- Covers a relay board on a steel shelf in a standing aid, keeping loose leads, fingers and drips off it.
- Datum: the shelf's floor, under the middle of the board. The board is 186 × 58 mm, and its top is 7.6 mm up.
- Six leads, up to 5 mm thick, enter from the rear at a height of 37 mm, between 46 and 86 mm to the right of the middle. A rubber comb holds them: 56 wide, 47 high, its rear face 36 mm behind the datum.
- The leads are already in place when the hood goes on, from above.
- Two M4 threads in the shelf, 104 mm to each side and 3 mm behind the datum.
- Room: motors 116 mm to each side, a frame tube 43.5 mm behind, the column's seat and foot over that tube 38.5 mm behind (64 mm to each side, from 2 to 24 mm up), and a shelf lip 33.5 mm in front.
- 300 a year, indoors.

A five-sided box has to drop over a wired board, so whatever the leads pass through must be open at the bottom.

The hood is one laser-cut blank of 1.5 mm 5052-H32, which bends on a 1.5 mm inside radius and needs no paint indoors. Outside it is 192 × 69 × 50 mm. That leaves 1.5 mm at the board's ends and 1.5 mm over the comb.

The rear wall has a notch 50 wide and 42 high, which runs out through the wall's right end. It clears all six leads, while the wider and taller comb behind it closes the opening, and reaches 2 mm past the wall's end. A notch 48 wide, centred on the leads, would leave a strip only 2 mm wide and 42 high at that end, which bends at a touch and can catch a lead.

Long walls and ends all fold down from the roof. Each stops 4 mm short of the corner, so the bends don't run into each other and no corner needs welding. The ends turn outward into 13 mm feet with 4.5 mm holes. Two screws free the hood for a fuse or relay.

CAD program (OpenSCAD, mm):

```openscad
// Board hood. Origin on the shelf's floor, 31.5 in front of the brief's datum, at the front wall's outer face; x runs to the left, y to the rear. The ends and the long walls are bent down from the roof.

$fn = 96;
eps = 0.01;

SIDES = [1, -1];  // left, right
CLEAR_M4 = 4.5;  // clearance hole
HOOD_HALF = 96;
HOOD_Y = [0, 69];
HOOD_H = 50;
HOOD_T = 1.5;
HOOD_FOOT = 13;
HOOD_GAP = 4;  // from a corner to the walls beside it
HOOD_SCREWS = [for (s = SIDES) [s * (HOOD_HALF + 8), (HOOD_Y[0] + HOOD_Y[1]) / 2]];
COMB_X = -46;
COMB_PITCH = 8;
COMB_LEADS = 6;  // lift, handset, stop, saddle, link, supply
COMB_MID = COMB_X - (COMB_LEADS - 1) / 2 * COMB_PITCH;
HOOD_NOTCH = [48, 42];  // in the rear wall, behind the comb; it runs on out through the wall's right end

t = HOOD_T;
front = HOOD_Y[0];
rear = HOOD_Y[1];

function unit(v) = v / norm(v);

function both_halves(half) = concat(
    half,
    [for (i = [len(half) - 1 : -1 : 0]) [-half[i][0], half[i][1], half[i][2]]]
);

// A face through square corners, each [x, y, radius].
module outline(corners) {
    n = len(corners);
    points = [for (c = corners) [c[0], c[1]]];
    polygon([
        for (i = [0 : n - 1])
            let (
                p = points[i],
                r = corners[i][2],
                u = unit(points[(i + n - 1) % n] - p),
                v = unit(points[(i + 1) % n] - p)
            )
            for (a = r > 0 ? [0 : 360 / $fn : 90] : [0])
                p + r * (u + v - v * cos(a) - u * sin(a))
    ]);
}

module ends() {
    outline(both_halves([
        [HOOD_HALF, HOOD_H, 2 * t],
        [HOOD_HALF, t, t],
        [HOOD_HALF + HOOD_FOOT, t, 0],
        [HOOD_HALF + HOOD_FOOT, 0, 0],
        [HOOD_HALF - t, 0, 2 * t],
        [HOOD_HALF - t, HOOD_H - t, t]
    ]));
}

module walls() {
    outline([
        [front, 0, 0],
        [front, HOOD_H, 2 * t],
        [rear, HOOD_H, 2 * t],
        [rear, 0, 0],
        [rear - t, 0, 0],
        [rear - t, HOOD_H - t, t],
        [front + t, HOOD_H - t, t],
        [front + t, 0, 0]
    ]);
}

difference() {
    union() {
        translate([0, rear - HOOD_GAP, 0])
            rotate([90, 0, 0])
                linear_extrude(rear - front - 2 * HOOD_GAP)
                    ends();
        translate([-(HOOD_HALF - HOOD_GAP), 0, 0])
            rotate([90, 0, 90])
                linear_extrude(2 * (HOOD_HALF - HOOD_GAP))
                    walls();
    }

    translate([COMB_MID - HOOD_GAP - HOOD_NOTCH[0] / 2, rear - 2 * t, -eps])
        cube([HOOD_NOTCH[0] + HOOD_GAP, 4 * t, HOOD_NOTCH[1] + eps]);

    for (p = HOOD_SCREWS)
        translate([p[0], p[1], -eps])
            cylinder(d = CLEAR_M4, h = t + 2 * eps);
}
```
